At the back of a welding robot's wrist there is an opening through which the last motor's plugs are reached. Please design what closes it.

The wrist's rear face is flat, 90 × 72 mm, with an opening of 78 × 50. Measured from the middle of the face, M4 threads stand at ±38.5 along the long side and ±29.5 along the short one. A 1 mm rubber gasket of the same outline lies on the face and is squeezed to 0.85.

The wrist tilts about an axis parallel to the short side, 58 mm in front of the face. Nothing may swing more than 85 mm from that axis. Spatter and coolant mist reach the place. The tilt motor moves the mass, and a mechanic opens the wrist now and then. We need 2,000 a year.

A flat opening with a flat gasket needs only a flat lid, so I cut it from sheet by laser and paint it. No tool has to be paid for. Aluminium 5052 doesn't rust under coolant mist where the paint is chipped, and unlike a plastic lid it isn't burnt through by a stray bead of spatter.

The lid follows the face at 90 × 72 mm, so the gasket is pressed right to its edge. The corners are rounded by 6 mm. Four holes of 4.5 mm match the threads.

At 2 mm thick it weighs 9 × 7.2 × 0.2 × 2.68 = 35 g. With the squeezed gasket, its outer corner lies 60.85 mm behind the tilt axis and 45 to the side, which is a radius of 75.7 mm. That stays more than 9 mm inside the 85 allowed.

The model, in CadQuery:

```python
"""Wrist cap."""

import cadquery as cq

BODY_X = 45
BODY_Y = 36

CLEARANCE = {3: 3.4, 4: 4.5, 5: 5.5, 6: 6.6, 8: 9, 10: 11, 12: 13.5, 14: 15.5, 16: 18}

CAP_SHEET = 2

result = (
    cq.Workplane("XY")
    .box(2 * BODY_X, 2 * BODY_Y, CAP_SHEET, centered=(True, True, False))
    .edges("|Z")
    .fillet(6)
    .faces(">Z")
    .workplane(origin=(0, 0, CAP_SHEET))
    .rarray(77, 59, 2, 2)
    .hole(CLEARANCE[4])
)
```
